- A safety valve in a toy blaster's barrel: air may reach the barrel only when a foam dart is seated.
- Datum: barrel axis, z from the rear face toward the muzzle.
- Chamber: 12.6 bore, from a plug whose inner face is at z 4 to a shoulder at z 17.5. An 8 mm bore leads on from there to the dart.
- Air port: 5 diameter, in the chamber's side wall, from z 12.2 to 17.4.
- Dart: tail at z 20 when seated, bore at least 5.5. The barrel grips it with about 3 N.
- Spring: 5 outside, based at z 2 in the plug, 8 long when compressed, about 0.5 N. It pushes toward the muzzle.
- The room behind the valve is vented.
- One wanted per year.

The dart itself has to open the valve, so this is a sliding spool. With no dart the spring lifts it 5.5 mm to the shoulder, and its side covers the port. A seated dart pushes it back onto the plug; its face then lies at z 12, just behind the port's edge. The dart's 3 N grip easily beats the 0.5 N spring, and during the shot the air presses on the face and keeps the spool back.

The dart pushes on a cross with 1.2 mm arms, 7.4 mm across, that reaches through the 8 mm bore. It leaves about 32 mm² for the air, more than the port's 20 mm². A 3 mm peg runs 30 mm into the dart's bore and guides it.

The spool is 12.2 mm in diameter, printed in nylon, with 0.2 mm of play a side. It slides without a seal, so a little air leaks past.

The model, in FreeCAD:

```python
"""Valve. A spool that covers the air port. A seated dart pushes it back, and the air in front of it holds it there during the shot."""

import FreeCAD as App
import Part
from FreeCAD import Vector

VALVE_ROOM = 12.6
SEAT_D = 8
SEAT_Z = 17.5
DART_Z = 20
VALVE_LIFT = 5.5
PLUG_L = 4
VALVE_SPRING = (5, 0.3, 2, 8)  # outside, wire, seat, length


def rod(d, start, end):
    """A cylinder from one point to another."""
    run = Vector(*end) - Vector(*start)
    return Part.makeCylinder(d / 2, run.Length, Vector(*start), run)


def chamfer_top(shape, z, size):
    """Chamfer the edges of the flat top at height z."""
    return shape.makeChamfer(size, [e for e in shape.Edges if abs(e.CenterOfMass.z - z) < 1e-4])


face, (d, _, seat, length) = SEAT_Z - VALVE_LIFT, VALVE_SPRING
valve = chamfer_top(rod(VALVE_ROOM - 0.4, (0, 0, PLUG_L), (0, 0, face)), face, 0.3)
valve = valve.cut(rod(d + 0.8, (0, 0, PLUG_L), (0, 0, seat + length)))

height = DART_Z - face
cross = Part.makeBox(SEAT_D, 1.2, height, Vector(-SEAT_D / 2, -0.6, face))
cross = cross.fuse(Part.makeBox(1.2, SEAT_D, height, Vector(-0.6, -SEAT_D / 2, face)))
cross = cross.common(rod(SEAT_D - 0.6, (0, 0, face), (0, 0, DART_Z)))

peg = rod(3, (0, 0, face), (0, 0, DART_Z + 30))  # the dart's peg
peg = chamfer_top(peg, DART_Z + 30, 0.6)

result = valve.multiFuse([cross, peg]).removeSplitter()
Part.show(result)
```
